Please design the foot that ties a robot's floor frame to one floor anchor. The frame's rail is a 60 × 60 × 4 mm box tube of S235 with 6 mm outer corners, and it lies flat on the floor. Measured from the rail's outer side face, the M16 anchor stands 40 mm out. It takes a 30 mm washer, and the nut is tightened with a socket from above. If the arm runs into an end stop, one anchor can see 7 kN of upward pull. People walk past the frame, and it gets wet with overspray. Anchors are never drilled quite in place, so allow 1 mm each way. We need 1,200 a year.

The foot is a flat piece of 15 mm S235 plate, 70 × 70 mm, cut to outline and welded by its straight edge to the rail. It is painted together with the frame. The same steel as the rail welds without special care.

The 7 kN pull acts 40 mm from the weld. On a section of 70 × 15 mm that gives 7,000 × 40 / 2,625 = 107 MPa, under half of the yield strength. The thickness also takes the edge past the rail's 6 mm corner, so 9 mm of it stands against the flat side.

An 18 mm hole gives the M16 anchor 1 mm each way. The washer ends 25 mm from the rail, which leaves room for the weld and a socket, and 15 mm short of the outer edge. The two outer corners are rounded to 15 mm, so no sharp corner sticks out at shoe height.

CAD program (build123d, mm):

```python
"""Anchor foot."""

import math
from typing import NamedTuple
from build123d import *

LEAD_IN = 0.5
DRILL_POINT = 140
UP = (0, 0, 1)
AHEAD = (1, 0, 0)
FAR = (0, 1, 0)


def facing(origin, normal, x=None):
    """A face of a piece: its normal points out of the metal."""
    return Plane(origin, x_dir=x or (FAR if abs(normal[0]) == 1 else AHEAD), z_dir=normal)


def top(z, x=0, y=0):
    return facing((x, y, z), UP)


def xyz(v):
    return [round(c, 3) for c in v]


def turns(corners):
    """Each corner (x, y), (x, y, radius) or (x, y, -chamfer) as (way in, middle of its arc or None, way out)."""
    out = []
    for before, here, after in zip(corners[-1:] + corners[:-1], corners, corners[1:] + corners[:1]):
        p, r = Vector(*here[:2]), here[2] if len(here) > 2 else 0
        a, b = ((Vector(*q[:2]) - p).normalized() for q in (before, after))
        half = math.radians(a.get_angle(b)) / 2
        run = r / math.tan(half) if r > 0 else -r
        out.append((p + a * run, p + (a + b).normalized() * (r / math.sin(half) - r) if r > 0 else None, p + b * run))
    return out


def outline(corners, at=Plane.XY):
    """A sketch from its corners."""
    edges, run = [], turns(corners)
    for (a, middle, b), (onward, _, _) in zip(run, run[1:] + run[:1]):
        if middle is not None:
            edges.append(Edge.make_three_point_arc(a, middle, b))
        edges += [Edge.make_line(p, q) for p, q in ((a if middle is None else b, b), (b, onward)) if (p - q).length > 1e-6]
    face = Face(Wire(edges))
    return at * (face if face.normal_at().Z > 0 else -face)


def section(corners):
    """The half section (radius, z) of a round piece."""
    return outline(corners, Plane.XZ)


def turned(corners, at=Plane.XY):
    return at * Solid.revolve(section(corners), 360, Axis.Z)


class Holes(NamedTuple):
    """Like holes in one face: drilled, tapped, reamed, flat (a counterbore or pocket), bored (a seat with a lead-in) or a slot between two spots."""
    kind: str
    face: Plane
    spots: list
    d: float
    depth: float
    through: float = 0  # of a tapped or reamed hole: the wall that its drill passes
    pitch: float = 0
    above: float = 0  # metal that stands above the face
    chip_room: float = 1.5  # under a blind reamed hole
    point: float = DRILL_POINT

    @property
    def core(self):
        return round(self.d - self.pitch + 0.01, 1) if self.kind == "tapped" else round(self.d - 0.2, 1)

    @property
    def drilled_to(self):
        return self.through or self.depth + (3.5 * self.pitch if self.kind == "tapped" else self.chip_room)

    def places(self, lift=0, at=Location()):
        return [at * self.face.location * Pos(x, y, lift) for x, y in self.spots]

    def threads(self):
        return [{"male": False, "d": self.d, "pitch": self.pitch, "from": xyz(a.position), "to": xyz(b.position)} for a, b in zip(self.places(), self.places(-self.depth))]


def drilled(face, spots, d, depth, above=0):
    return Holes("drilled", face, spots, d, depth, above=above)


def cut(*patterns):
    """Cuts patterns of holes in the piece that is being built."""
    for h in patterns:
        if h.kind == "slot":
            slot = Face(Wire([Edge.make_line(*h.spots)]).offset_2d(h.d / 2))
            add(h.face * Solid.extrude(slot, (0, 0, -h.depth)), mode=Mode.SUBTRACT)
            continue
        r, side = h.d / 2, [(h.d / 2, h.above), (h.d / 2, -h.depth)]
        if h.kind == "bored":
            side = [*([(r + LEAD_IN, h.above)] if h.above else []), (r + LEAD_IN, 0), (r, -LEAD_IN), (r, -h.depth)]
        if h.kind in ("tapped", "reamed") and h.drilled_to > h.depth:
            side += [(h.core / 2, -h.depth), (h.core / 2, -h.drilled_to)]
        point = h.core / 2 / math.tan(math.radians(h.point / 2)) if h.kind in ("tapped", "reamed") and not h.through else 0
        tool = turned([(0, h.above), *side, (0, side[-1][1] - point)])
        add([tool.moved(place) for place in h.places()], mode=Mode.SUBTRACT)


FOOT_PAD = 70
FOOT_THICK = 15
FOOT_HOLE = 18

with BuildPart() as foot:
    extrude(outline([(-FOOT_PAD / 2, 0), (FOOT_PAD / 2, 0), (FOOT_PAD / 2, FOOT_PAD, 15), (-FOOT_PAD / 2, FOOT_PAD, 15)]), FOOT_THICK)
    cut(drilled(top(FOOT_THICK), [(0, 40)], FOOT_HOLE, FOOT_THICK))

result = foot.part
```
